A finished transformer coil needs a last covering that holds its outer copper and lead splices down, and keeps them off the earthed core.
- The copper's outline has flat sides at x = ±48.3 mm, corners of 28.8 mm radius and crowns of 88.8 mm radius that peak at y = ±67.8 mm.
- The core's outer limbs stand at x = ±50 mm, and the coil is lowered between them after covering.
- The former's flanges are 68.5 mm apart.
- Varnish must soak through to the windings afterwards.
- The outer winding carries 24 V. Cabinet air reaches 40 °C.

There is only 1.7 mm between copper and core on each side, and the coil must still slide in. Tape, wound on with overlapping turns, gives a thin cover that pulls the splices down and lets varnish in at its laps.

The wrap is 1.0 mm thick, and 1.2 mm where the turns overlap. Its highest places lie at x = ±49.5 mm, which leaves 0.5 mm to each outer limb.

The height of 68.5 mm is divided into nine courses of 7.6 mm. Every second one is a raised band, four in all, 0.2 mm proud. The wrap fills the whole height between the flanges, so no copper is bare at the ends.

CAD program (CadQuery, mm):

```python
"""Outer wrap. The turns of tape overlap in raised bands."""

from math import sqrt
import cadquery as cq

BOBBIN_H = 74.5
FLANGE_T = 3
COIL_X, COIL_Y, COIL_R, CROWN_R = 49.5, 69, 30, 90
WRAP_T, LAPS, LAP_STEP = 1.2, 9, 0.2
COIL_H = BOBBIN_H - 2 * FLANGE_T


def coil_plan(depth):
    """The coil's outline at a depth under its surface: straight in the windows, crowned outside them."""
    corner_x, crown_y = COIL_X - COIL_R, COIL_Y - CROWN_R
    corner_y = crown_y + sqrt((CROWN_R - COIL_R) ** 2 - corner_x ** 2)
    k = (CROWN_R - depth) / (CROWN_R - COIL_R)
    side, blend = COIL_X - depth, (k * corner_x, crown_y + k * (corner_y - crown_y))
    return (
        cq.Workplane("XY")
        .moveTo(side, -corner_y)
        .lineTo(side, corner_y)
        .tangentArcPoint(blend, relative=False)
        .tangentArcPoint((-blend[0], blend[1]), relative=False)
        .tangentArcPoint((-side, corner_y), relative=False)
        .lineTo(-side, -corner_y)
        .tangentArcPoint((-blend[0], -blend[1]), relative=False)
        .tangentArcPoint((blend[0], -blend[1]), relative=False)
        .tangentArcPoint((side, -corner_y), relative=False)
        .close()
    )


def layer(outside, inside, height):
    return outside.extrude(height).cut(inside.extrude(height))


lap = COIL_H / LAPS
wrap = layer(coil_plan(LAP_STEP), coil_plan(WRAP_T), COIL_H)
for i in range(1, LAPS, 2):
    band = layer(coil_plan(0), coil_plan(WRAP_T), lap)
    wrap = wrap.union(band.translate((0, 0, i * lap)))

result = wrap
```
